- Sprung contact that charges a robot when it backs against its dock: 24 V, 1 A.
- Datum: the axis of an ST2.2 screw, on the face of its 4.8 mm boss.
- A wall lies 3 mm behind that face. The wire arrives just above the screw.
- Robot's contact: a flat strip 12 mm wide, from 5 to 30 mm below the screw. When docked it stands 11 mm ahead of the face at 23 mm below, and its top leans 6° away from the dock.
- Only small magnets and the friction of its gears hold the robot, so the contact may push with no more than 2 N.
- Touched several times a day, with some sliding; damp and dusty indoor air.
- Two per dock, 120,000 a year.

This is a spring that carries current, so I choose phosphor bronze strip, 0.3 × 8 mm, nickel plated against damp. At 120,000 a year a die that blanks and bends it pays.

The first leg lies on the boss. It has a 2.5 mm hole 4 mm from its end, and that end takes the wire. The strip then bends out by 40° for 18.5 mm and turns back by 65°. The rounded crest touches the robot 23 mm below the screw and 11 mm ahead, and the turned-back tip can't catch on it.

The model below is the free shape, as it leaves the die. With a first bend of 33° the leaf would touch the docked robot without pressing. 40° puts the free crest 2 mm further out, 13 mm ahead of the boss's face, and the robot has to push it back. With a lever of about 21 mm from the boss down to the crest it gives some 0.6 N per millimetre, so 1.2 N when docked: under the 2 N allowed, and soft enough for the magnets. At 8 mm wide it stays on the 12 mm strip when the robot stands 2 mm off.

The part in CadQuery (millimetres):

```python
"""Dock contact, as it leaves the die. The docked robot pushes its crest back by 2 mm.

The origin is the middle of the wire's end, on the boss's face; +y runs down and +z out to the robot. The screw's axis is at y = 4.
"""

import math
import cadquery as cq

SMALL_CLEAR = 2.5
LEAF_T, LEAF_W, LEAF_LEGS, LEAF_BENDS, LEAF_BEND_R, LEAF_HOLE = 0.3, 8, (10, 18.5, 4), (40, -65), 1.5, 4
sin, cos = (lambda a, f=f: f(math.radians(a)) for f in (math.sin, math.cos))
ALONG_X = "YZ"  # sketches in y and z


def across(p, a, h):
    return p[0] - sin(a) * h, p[1] + cos(a) * h


def trace(sketch, points):
    """Draws on from the first point: a leg, then an arc and a leg for each bend."""
    sketch = sketch.lineTo(*points[1])
    for i in range(2, len(points), 3):
        sketch = sketch.threePointArc(points[i], points[i + 1]).lineTo(*points[i + 2])
    return sketch


def bent_strip(legs, bends, thick, r, wide, hole):
    """A strip along +y whose bends fold up (+) or down, with a screw hole in its first leg."""
    heading, lower, upper = 0, [(0, 0)], [(0, thick)]
    for long, turn in zip(legs, (*bends, 0)):
        at = lower[-1]
        end = (at[0] + cos(heading) * long, at[1] + sin(heading) * long)
        lower.append(end)
        upper.append(across(end, heading, thick))
        if turn:
            reach = thick + r if turn > 0 else -r
            centre = across(end, heading, reach)
            for edges, h in ((lower, 0), (upper, thick)):
                edges.extend(across(centre, heading + turn * k / 2, h - reach) for k in (1, 2))
            heading += turn

    side = trace(cq.Workplane(ALONG_X).moveTo(*lower[0]), lower)
    side = trace(side.lineTo(*upper[-1]), upper[::-1]).close()
    strip = side.extrude(wide / 2, both=True)
    screw_hole = cq.Workplane("XY").center(0, hole).circle(SMALL_CLEAR / 2).extrude(thick)
    return strip.cut(screw_hole)


result = bent_strip(LEAF_LEGS, LEAF_BENDS, LEAF_T, LEAF_BEND_R, LEAF_W, LEAF_HOLE)
```
